- In a long suction pad for metal-faced panels, this part takes the sliding load, so that the soft seal round it doesn't.
- Datum: the flat face of the pad's aluminium plate and the pad's middle. The part is fixed to that face and covers flush screw heads.
- Round it runs a foam ring with a round-ended opening of 1,063 × 87 mm. The foam is 28 mm high, stands 23 mm proud of the plate and should be squeezed by about a quarter of its height.
- Air leaves through a port in the plate, on the long axis, 140 mm from the middle.
- Vacuum presses the panel on with 5.6 to 6.8 kN. An upright panel adds up to 1.23 kN of shear, and dry friction of 0.5 is wanted.
- Sun, rain and painted steel skins; 800 a year.

Squeezing 28 mm foam by a quarter takes 7 mm, so the panel should land 16 mm from the plate. That is the insert's thickness. EPDM grips dry painted steel and stands sun and rain; its friction on real panels is to be tested, wet as well as dry. At 0.5 the weakest vacuum holds 2.8 kN, 2.3 times the shear. Wet rubber may give only 0.2 to 0.3, which holds 1.1 to 1.7 kN, so a wet upright panel could slide. Until a wet test shows at least 0.44, which is twice what the shear needs, only dry panels may be tilted at all: at 45° a panel still needs a friction of 0.18, and at 67.5° as much as upright, since part of its weight then pulls it off the rubber.

The outline is 1,062 × 86 mm with round ends, half a millimetre inside the foam all round, so it backs the foam if the foam leans. It is compression-moulded, with 2° of draft on its edge. Rubber this long can leave the mould some 5 mm too long or too short, and a long one would lie over the foam's place. So it is bonded in a frame that holds its ends to 1,062 mm until the adhesive has set; 5 mm takes only about 30 N.

Pressed flat on a panel, plain rubber would seal off the port. One lengthwise and fifteen crosswise channels, 5 mm wide and 8 mm deep, spread the vacuum. They are 70 mm apart, so one crossing falls on the port, where a 14 mm hole goes through. About 0.077 m² of rubber still touches the panel, at 90 kPa or less. The plain back is bonded all over and seals the screw holes.

The model, in CadQuery:

```python
"""Friction insert. Bonded over the stud heads; its channels spread the vacuum when the panel lies on it."""

import cadquery as cq

PAD_PORT = -140
INSERT_SIZE, INSERT_T, CHANNEL, CHANNEL_PITCH, CHANNELS = (1062, 86), 16, (5, 8), 70, 15  # it backs the gasket all round

underside = cq.Workplane("XY", origin=(0, 0, -INSERT_T))

result = (
    cq.Workplane("XY")
    .slot2D(*INSERT_SIZE)
    .extrude(-INSERT_T, taper=2)
    .copyWorkplane(underside)
    .rect(INSERT_SIZE[0] + 10, CHANNEL[0])
    .cutBlind(CHANNEL[1])
    .copyWorkplane(underside)
    .rarray(CHANNEL_PITCH, 1, CHANNELS, 1)
    .rect(CHANNEL[0], INSERT_SIZE[1] + 10)
    .cutBlind(CHANNEL[1])
    .copyWorkplane(cq.Workplane("XY"))
    .pushPoints([(PAD_PORT, 0)])
    .circle(14 / 2)
    .cutBlind(-INSERT_T)
)
```
